Lower right flank of a sweeping robot. Datum: rear axle and floor; (rearward, up) in mm. Outer face 340 from the middle.
- Drive wheel: 262 diameter, axle at (0, 131). It stands out past the cover.
- Side brush: 320 diameter, centred 615 ahead of the axle. It reaches out under the cover's front corner, and rises by 48.
- Front cover ends at −592.5. Upper cover's edge is at 515.5, and at 534.5 behind a light window, whose lens ends in a slope from (−51, 515) to (−20, 533.5).
- M6 screws at (−574, 250), (−414, 117) and (−113, 250). Two hooks at the top edge reach behind the upper cover; they are separate pieces, spot-welded inside this one at −500 and 60.
- A contact edge, 24 high, is stuck on at 250 up, from −592 to −95. Its lead goes in at −275. Two 12 mm holes through it leave the screws at −574 and −113 within reach.
- Comes off alone, downward and out.
- Knocks and wet dust; 150 a year.

The panel is flat, and 150 a year pay for no press tool, so it is laser-cut from 1.5 mm DC01 and powder-coated.

Wheel and brush shape the outline. The rear edge slopes from a heel at (−261, 68) up to (127, 478), and passes the tyre with 15 mm to spare. At the front the lower edge climbs from (−468, 68) to 169 mm at the front seam, which leaves room for the brush to rise.

A flat sheet over 700 mm long would drum and bend at its free edges. Two flanges 14 mm deep stiffen the foot and the sloping edge. They are folded inward, so the gap to the tyre stays. The front and top edges stop 0.5 mm short of their seams.

The three 6.6 mm screw holes lie low or at mid-height, because the hooks hold the top. Two of them, and the 8 mm hole for the lead, are behind the contact edge, which covers the lead hole but has a 12 mm hole over each screw, so it stays on when the cover comes off.

CAD program (CadQuery, mm):

```python
"""Right lower cover."""

import math
import cadquery as cq

CLEAR = {3: 3.4, 4: 4.5, 5: 5.5, 6: 6.6, 8: 9, 10: 11, 12: 13, 16: 17.5}  # clearance holes by thread


def tan(angle):
    return math.tan(math.radians(angle))


def polar(r, angle, centre=(0, 0)):
    return centre[0] + r * math.cos(math.radians(angle)), centre[1] + r * math.sin(math.radians(angle))


def heading(a, b):
    return math.degrees(math.atan2(b[1] - a[1], b[0] - a[0]))


HALF = 340
FACE_Y = -676
SEAM_Y = -592
SKIN = 1.5
GAP = 0.5
RETURN = 14
APRON_FOOT = 210
APRON_FALL = 26
BACK_Y = 127
BACK_FOOT = 478
BACK_R = 55
FOOT_Z, FOOT_FRONT, FOOT_REAR = 68, -468, -261
LIGHT_REAR = -18
LIGHT_LOW = 515
LIGHT_HIGH = 534
LIGHT_SKEW = 32
BUMPER_Z = 250
BUMPER_END = -95
BUMPER_INSET = 18
LOWER_SCREWS = [(-414, 117), (BUMPER_END - BUMPER_INSET, BUMPER_Z)]
APRON_SCREW = (SEAM_Y + BUMPER_INSET, BUMPER_Z)


def seam_z(y, z, angle):
    """Height of a seam that leaves the flat of the face at z."""
    return z + (y - FACE_Y) * tan(angle)


SIDE_EDGE_LEAD = -275
LEAD_HOLE = 8


def flange(sheet, a, b, length, t, r):
    """Fold the edge a to b of the sheet (on the edge's left) inwards, to length outside."""
    run, zone = math.dist(a, b), r + t
    edge = cq.Plane(origin=(-HALF, *a), xDir=(0, *polar(1, heading(a, b))), normal=(1, 0, 0))
    relief = (
        cq.Workplane(edge)
        .polyline([(-t, -1), (run + t, -1), (run + t, zone + t), (run, zone + t),
                   (run, zone), (0, zone), (0, zone + t), (-t, zone + t)])
        .close()
        .extrude(t)
    )
    fold = (
        cq.Workplane(cq.Plane(origin=edge.origin, xDir=edge.yDir, normal=edge.xDir))
        .moveTo(zone + t, 0)
        .lineTo(zone, 0)
        .tangentArcPoint((0, zone), relative=False)
        .lineTo(0, length)
        .lineTo(t, length)
        .lineTo(t, zone)
        .tangentArcPoint((zone, t), relative=False)
        .lineTo(zone + t, t)
        .close()
        .extrude(run)
    )
    return sheet.cut(relief).union(fold)


COVER = cq.Workplane("YZ", origin=(-HALF, 0, 0))


def along(a, b, start, end):
    """The stretch of the line a to b that leaves start and end free."""
    return polar(start, heading(a, b), a), polar(end, heading(b, a), b)


edge, high, back = SEAM_Y + GAP, LIGHT_LOW - GAP, (BACK_Y, BACK_FOOT)
toe, heel = (FOOT_FRONT, FOOT_Z), (FOOT_REAR, FOOT_Z)
outline = [(edge, seam_z(edge, APRON_FOOT, -APRON_FALL)), toe, heel, back, (BACK_Y, LIGHT_HIGH - GAP),
           (LIGHT_REAR, LIGHT_HIGH - GAP), (LIGHT_REAR - LIGHT_SKEW, high), (edge, high)]

cover = COVER.polyline(outline).close().extrude(SKIN)
cover = cover.edges("|X").edges(">Y").edges("<Z").fillet(BACK_R)
cover = cover.edges("|X").edges("<Z").fillet(20)

cover = (
    cover.copyWorkplane(COVER)
    .pushPoints(LOWER_SCREWS + [APRON_SCREW])
    .circle(CLEAR[6] / 2)
    .cutBlind(SKIN)
)
cover = (
    cover.copyWorkplane(COVER)
    .pushPoints([(SIDE_EDGE_LEAD, BUMPER_Z)])  # under the bumper
    .circle(LEAD_HOLE / 2)
    .cutBlind(SKIN)
)

cover = flange(cover, *along(heel, back, 14, 28), RETURN, SKIN, SKIN)
cover = flange(cover, *along(toe, heel, 14, 14), RETURN, SKIN, SKIN)

result = cover
```
